When a server drive is released, its front lever should swing out by itself and stay out as a handle. This spring does that.

Sizes in mm from the lever's pivot axis, lever shut; x towards the hook, z rearwards:

- The lever turns on a knuckle 4.2 in diameter. Beside the lever's hub, 3.4 is free up to the housing.
- The lever's back face lies at z −3.6 and runs towards negative x.
- The fixed housing offers a wall at x 3.5, from z 1.6 to 3.8.
- The lever opens 50°, its long arm moving forwards.
- Torque: at least 8 N mm shut and 3 N mm fully open. At most 20 N mm, so that closing stays light.
- Indoors, no lubrication.
- 100,000 a year.

The room is a ring round the knuckle, which suits a torsion spring with two straight legs. It is coiled from 0.5 mm stainless 301 wire, with no end hooks to form: one 6.2 mm leg lies on the lever's back and one 3.8 mm leg on the housing's wall.

With the lever shut, the coil is 4.6 mm inside, 0.2 mm clear of the knuckle all round. Just over four turns at 0.6 mm pitch take 3.0 of the 3.4 mm length, and the small gaps between turns keep them from rubbing.

The rate is about 0.146 N mm per degree. Fitting winds the spring up by 75°, which gives 11 N mm with the lever shut. After 50° of opening 25° remain, or 3.7 N mm, so the lever is still held out. The wire's stress when shut is 32 × 11 / (π × 0.5³) = about 900 MPa, well within hard spring wire.

The model shows the spring fitted, with the lever shut. Coiled to that shape, it would give no torque. It must be coiled with the lever's leg 75° further round in the opening direction, which makes 3.99 turns, 4.9 mm inside.

The model, in FreeCAD:

```python
"""Lever spring, as fitted with the lever shut.

X is the brief's x and Y its z; Z runs along the pivot axis from the middle of the lever's hub.
"""

import FreeCAD as App
import Part
from FreeCAD import Vector

HOOK_HALF = 2
COIL_R = 2.55
COIL_WIRE = 0.5
COIL_PITCH = 0.6
COIL_TURNS = 4
COIL_LEGS = (6.2, 3.8)
COIL_LEAN = (8, 12)


def lever_spring_path():
    """From the leg on the lever's back, round the knuckle, to the leg on the housing's wall."""
    turns = COIL_TURNS + (90 - COIL_LEAN[0] - COIL_LEAN[1]) / 360
    helix = Part.makeHelix(COIL_PITCH, COIL_PITCH * turns, COIL_R)
    helix.Placement = App.Placement(
        Vector(0, 0, HOOK_HALF + 0.45), App.Rotation(Vector(0, 0, 1), COIL_LEAN[0] - 90)
    )
    coil = helix.Edges[0]
    first, last = coil.FirstParameter, coil.LastParameter
    start, end = coil.valueAt(first), coil.valueAt(last)
    into, out = (Vector(way.x, way.y, 0).normalize() for way in (coil.tangentAt(first), coil.tangentAt(last)))
    tip = start - into * COIL_LEGS[0]
    path = Part.Wire(
        [
            Part.LineSegment(tip, start).toShape(),
            coil,
            Part.LineSegment(end, end + out * COIL_LEGS[1]).toShape(),
        ]
    )
    return path, tip, into


path, tip, way_in = lever_spring_path()
profile = Part.Wire(Part.Circle(tip, way_in, COIL_WIRE / 2).toShape())
result = path.makePipeShell([profile], True, False, 0)
Part.show(result)
```
